The head turns on this part, and its wires pass through it: two of 4 mm and four of 1.2 mm.

Heights are from the underside of the lower bearing.

- Bearings 30 x 42 x 7 at 0 to 7 and 33 to 40, in a housing that is fitted from below.
- A gear with a 30 mm bore stands on the upper bearing; its hub ends at 62.2. An M4 screw at 57.7 drives it.
- A hardened stop pin, 8 x 40, points forward at 71.2 with its tip 52.5 from the axis. It meets fixed posts 50 from the axis.
- A fixed cover round the part has a 72 mm opening at about 88.
- A plastic neck cover lies at 93.2: floor 2 mm thick, hole 62.4. It must not be squeezed.
- The head's yoke sits at 95.2: 3 mm sheet, centre hole 24.2, holes for M4 at (±26, ±8).

A visitor may push the head with 120 N, 210 mm above the upper bearing, or force it onto the stop with 30 N m. 150 a year.

Gear, bearings and housing all go on from below, so the diameters only grow upward: 30, 44, then 68 mm. That makes it a turned part, in two chuckings, from aluminium 6061-T6. A groove under the lower bearing takes a 30 mm circlip, which keeps the stack together.

The bore is 20 mm for the wires. The wires rub on both its ends whenever the head turns, and sharp edges would cut into them, so both are rounded to 1 mm. At the upper bearing the push gives 120 x 210 = 25,200 N mm on 2,130 mm³, or 12 MPa.

The stop decides the 44 mm collar. Thirty newton metres put 600 N on the pin, and the 12 mm wall gives it 9.5 mm of seat. The peak pressure there is about 170 MPa, below the metal's yield of 276.

On top, a 62 mm land rises 2.3 mm through the neck cover's hole. The yoke clamps metal to metal, with the cover only enclosed. A land no higher than the cover's floor is thick would leave no clearance, and a coat of paint or a slightly thick sheet would get the cover squeezed. So the upper face of the 68 mm head lies at 92.9, which gives the 2 mm floor 0.3 mm of play. A 24 mm pilot centres the yoke. It is 2.5 mm high, so it ends below the sheet's upper face.

The part in build123d (millimetres):

```python
"""Neck sleeve. Its axis is z and x points forward. z = 0 is the robot's floor; the underside of the lower bearing is at z = 1180.76."""

import math
from build123d import *

UP = (Align.CENTER, Align.CENTER, Align.MIN)
SIDES = (-1, 1)  # right, left
PITCH = {3: 0.5, 4: 0.7, 5: 0.8, 6: 1}
SEAT, PRESS = 0.01, 0.03  # a k5 bearing seat over its size; a dowel's hole under its size
PLATE = 4.76


def corners(x, y, at=(0, 0)):
    return [(at[0] + i * x, at[1] + j * y) for i in SIDES for j in SIDES]


NECK_PLATE_Z = 1210
NECK_PLATE_TOP = NECK_PLATE_Z + PLATE
NECK_FOOT = 1274
NECK_WALL = 2
NECK_TOP = NECK_FOOT + NECK_WALL
COVER_GAP, BORE_EDGE = 0.3, 1  # the neck cover's play under the yoke; the radius at the bore's ends, where the wires rub
NECK_BEARING = (30, 42, 7)
NECK_SPAN = 40
TURN_PIN = (8, 40)
TURN_PIN_Z = 1252
SLEEVE_D, SLEEVE_HEAD, SLEEVE_SEAT, SLEEVE_PILOT, SLEEVE_BORE, SLEEVE_SCREWS = 44, 68, 62, 24, 20, corners(26, 8)
GEAR_FACE = 10
GEAR_Z = 1224
HUB_H = 9
GEAR_TOP = GEAR_Z + GEAR_FACE + HUB_H


def turned(outline):
    """A solid of revolution about z from (diameter, z) corners."""
    return Solid.revolve(Face(Wire.make_polygon([(d / 2, 0, z) for d, z in outline])), 360, Axis.Z)


def tapped(size, depth):
    """A blind thread from z = 0 downward, with its core hole and the drill's point."""
    core, end = size - PITCH[size], depth + 3 * PITCH[size]
    return turned([(0, 1), (size, 1), (size, -depth), (core, -depth), (core, -end), (0, -end - core / 2 * math.tan(math.radians(31)))])


def bores(d, points, plane=Plane.XY, reach=40):
    """Cutters for through holes at points of a plane."""
    return [plane * Solid.make_cylinder(d / 2, 2 * reach, Plane((*p, -reach))) for p in points]


def tube(d, bore, length):
    with BuildPart() as sleeve:
        Cylinder(d / 2, length, align=UP)
        Cylinder(bore / 2, length, align=UP, mode=Mode.SUBTRACT)
    return sleeve.part


NECK_CLIP = (28.6, 1.5)
NECK_FLANGE_T = 6
NECK_HIGH = NECK_PLATE_TOP + NECK_FLANGE_T
NECK_LOW = NECK_HIGH - NECK_SPAN
SLEEVE_TOP, SLEEVE_CHIN, SLEEVE_THREAD = NECK_TOP + 2.5, NECK_TOP - 16, 10
SLEEVE_LINE = [(NECK_BEARING[0] - 1, NECK_LOW - 5), (NECK_BEARING[0] + SEAT, NECK_LOW - 4.5), (NECK_BEARING[0] + SEAT, GEAR_TOP), (SLEEVE_D, GEAR_TOP), (SLEEVE_D, SLEEVE_CHIN), (SLEEVE_HEAD, SLEEVE_CHIN)]
SLEEVE_HEAD_LINE = [(SLEEVE_PILOT - 1, SLEEVE_TOP), (SLEEVE_PILOT, SLEEVE_TOP - 0.5), (SLEEVE_PILOT, NECK_TOP), (SLEEVE_SEAT, NECK_TOP), (SLEEVE_SEAT, NECK_FOOT - COVER_GAP), (SLEEVE_HEAD, NECK_FOOT - COVER_GAP)]
GEAR_SET = GEAR_FACE + HUB_H / 2

with BuildPart() as sleeve:
    add(turned([(SLEEVE_BORE, NECK_LOW - 5), *SLEEVE_LINE, *SLEEVE_HEAD_LINE[::-1], (SLEEVE_BORE, SLEEVE_TOP)]))
    fillet([e for e in sleeve.edges().filter_by(GeomType.CIRCLE) if abs(e.radius - SLEEVE_BORE / 2) < 0.01], BORE_EDGE)
    add(Pos(0, 0, NECK_LOW - NECK_CLIP[1] - 0.1) * tube(40, NECK_CLIP[0], NECK_CLIP[1] + 0.1), mode=Mode.SUBTRACT)
    add([Pos(*p, NECK_TOP) * tapped(4, SLEEVE_THREAD) for p in SLEEVE_SCREWS], mode=Mode.SUBTRACT)
    add(bores(4, [(0, GEAR_Z + GEAR_SET)], Plane.YZ.offset(NECK_BEARING[0] / 2), 10), mode=Mode.SUBTRACT)  # the gear's screw is its cross pin
    add(bores(TURN_PIN[0] - PRESS, [(0, TURN_PIN_Z)], Plane.YZ.offset(SLEEVE_D / 2), SLEEVE_D / 2), mode=Mode.SUBTRACT)

result = sleeve.part
```
